This piece hangs under the stand's hub plate and backs up the lower part of a vertical slide. The datum is the middle of its top front edge; sizes run back, sideways and down.

- Hub plate, on top: M6 screws at 27 back, ±15 sideways, and at 10 back, 0 sideways, entering 13.5 mm. Two 5 mm dowels stand 10 mm out of the plate at 9 back, ±20.5.
- Slide, in front: M5 screws at ±13, 10 and 45 down, entering 9.5 mm. Two 4 x 12 mm dowels on the centreline, 26 and 52 down, are held in this piece and stand out 5 mm.
- The front face must line up with the plate's edge.
- The slide's overhang brings up to 30 N m, tipping it forwards.
- Stand arms swing close by: stay within 54 mm of width and 37 mm of depth.

Dry shop floor; 30 a year.

The block has to turn a forward tipping moment into the plate above, and place the slide exactly. I mill it from 6061-T6, then tumble and anodise it. It is 52 mm wide, 36 mm deep at the top and 60 mm high, which leaves 8 mm below the lower dowel's centre. The slide presses its bottom edge back with 30 N m / 60 mm = 500 N and so pries it off the plate. About the rear edge the front M6 screw, 26 mm away, would take 30,000 / 26 = 1,150 N even alone, which is little for its thread.

The rear face slopes from 36 mm deep to 20 mm over the lower half, where less moment is left to carry. The M6 threads are 16 mm deep and the M5 threads 12 mm, so no screw bottoms.

On top, one dowel enters a reamed hole and the other a slot with 0.5 mm of room each way. The slot still fixes the angle of the front face, but scatter in the dowels' distance can't jam them. The two front dowels are pressed into undersize holes.

The model, in FreeCAD:

```python
"""Hub block."""

import FreeCAD as App
import Part
from FreeCAD import Vector

FRONT = Vector(1, 0, 0)
UP = Vector(0, 0, 1)
SIDES = (-1, 1)  # near, far
PITCH = {2: 0.4, 2.5: 0.45, 3: 0.5, 4: 0.7, 5: 0.8, 6: 1, 8: 1.25, 10: 1.5, 12: 1.75}
CORE = {2: 1.6, 2.5: 2.05, 3: 2.5, 4: 3.3, 5: 4.2, 6: 5, 8: 6.8, 10: 8.5, 12: 10.2}
LEAD_IN = 0.4
TIGHT = 0.02
SLOT_PLAY, SLOT_GIVE = 0.02, 0.5  # the slot for the second dowel of a pair: its play across, and its room each way along
HUB_Z = 322
BLOCK_X, BLOCK_HALF, BLOCK_H = 36, 26, 60
BLOCK_SCREWS = [(-27, -15), (-27, 15), (-10, 0)]
BLOCK_DOWELS = [(-9, s * 20.5) for s in SIDES]
MOUNT_SCREWS = [(s * 13, z) for z in (277, 312, 331) for s in SIDES]  # y, height above the floor
MOUNT_DOWELS = (270, 296)  # heights above the floor
BLOCK_SEATS = [(*p, 0) for p in BLOCK_DOWELS], UP, 5, 11.5  # for the dowels: places, the way out, size and depth


def stepped(part, points, out, *profile):
    """Holes of a profile (diameter, depth), from the face inward."""
    inward = out * -1
    for p in points:
        for (d1, z1), (d2, z2) in zip(profile, profile[1:]):
            if z1 == z2:
                continue
            start = Vector(*p) + inward * z1
            if d1 == d2:
                cutter = Part.makeCylinder(d1 / 2, z2 - z1, start, inward)
            else:
                cutter = Part.makeCone(d1 / 2, d2 / 2, z2 - z1, start, inward)
            part = part.cut(cutter)
    return part


def fitted(part, points, out, d, depth):
    """A reamed or bored seat with a lead-in."""
    return stepped(part, points, out, (d + 2 * LEAD_IN, 0), (d, LEAD_IN), (d, depth))


def slot(center, along, across, r):
    """The outline of a slot with end radius r."""
    a, b = center - along * SLOT_GIVE, center + along * SLOT_GIVE
    side = across * r
    return Part.Wire([
        Part.LineSegment(a - side, b - side).toShape(),
        Part.Arc(b - side, b + along * r, b + side).toShape(),
        Part.LineSegment(b + side, a + side).toShape(),
        Part.Arc(a + side, a - along * r, a - side).toShape(),
    ])


def hole_and_slot(part, pair, out, d, depth):
    """Takes two dowels: a reamed hole places the piece, and a slot that points at the hole clocks it and leaves their distance free."""
    part = fitted(part, pair[:1], out, d, depth)
    first, second = (Vector(*p) for p in pair)
    along = (second - first).normalize()
    across = out.cross(along)
    levels = ((0, LEAD_IN), (LEAD_IN, 0), (depth, 0))
    wires = [slot(second - out * below, along, across, (d + SLOT_PLAY) / 2 + wider) for below, wider in levels]
    for upper, lower in zip(wires, wires[1:]):
        part = part.cut(Part.makeLoft([upper, lower], True, True))
    return part


def tapped(part, points, out, size, depth):
    """A blind thread, with its core hole three pitches deeper."""
    return stepped(part, points, out, (size, 0), (size, depth), (CORE[size], depth), (CORE[size], depth + 3 * PITCH[size]))


corners = [(0, 0), (-BLOCK_X, 0), (-BLOCK_X, -30), (-20, -BLOCK_H), (0, -BLOCK_H), (0, 0)]
profile = Part.makePolygon([Vector(x, BLOCK_HALF, z) for x, z in corners])
part = Part.Face(profile).extrude(Vector(0, -2 * BLOCK_HALF, 0))
for x, z, r in ((-BLOCK_X, -30, 8), (-20, -BLOCK_H, 4)):
    part = part.makeFillet(r, [e for e in part.Edges if (e.CenterOfMass - Vector(x, 0, z)).Length < 0.01])

part = tapped(part, [(*p, 0) for p in BLOCK_SCREWS], UP, 6, 16)
part = hole_and_slot(part, *BLOCK_SEATS)  # these keep its face in line with the plate's edge
part = fitted(part, [(0, 0, z - HUB_Z) for z in MOUNT_DOWELS], FRONT, 4 - TIGHT, 9)
part = tapped(part, [(0, y, z - HUB_Z) for y, z in MOUNT_SCREWS if z < HUB_Z], FRONT, 5, 12)

result = part
Part.show(result)
```
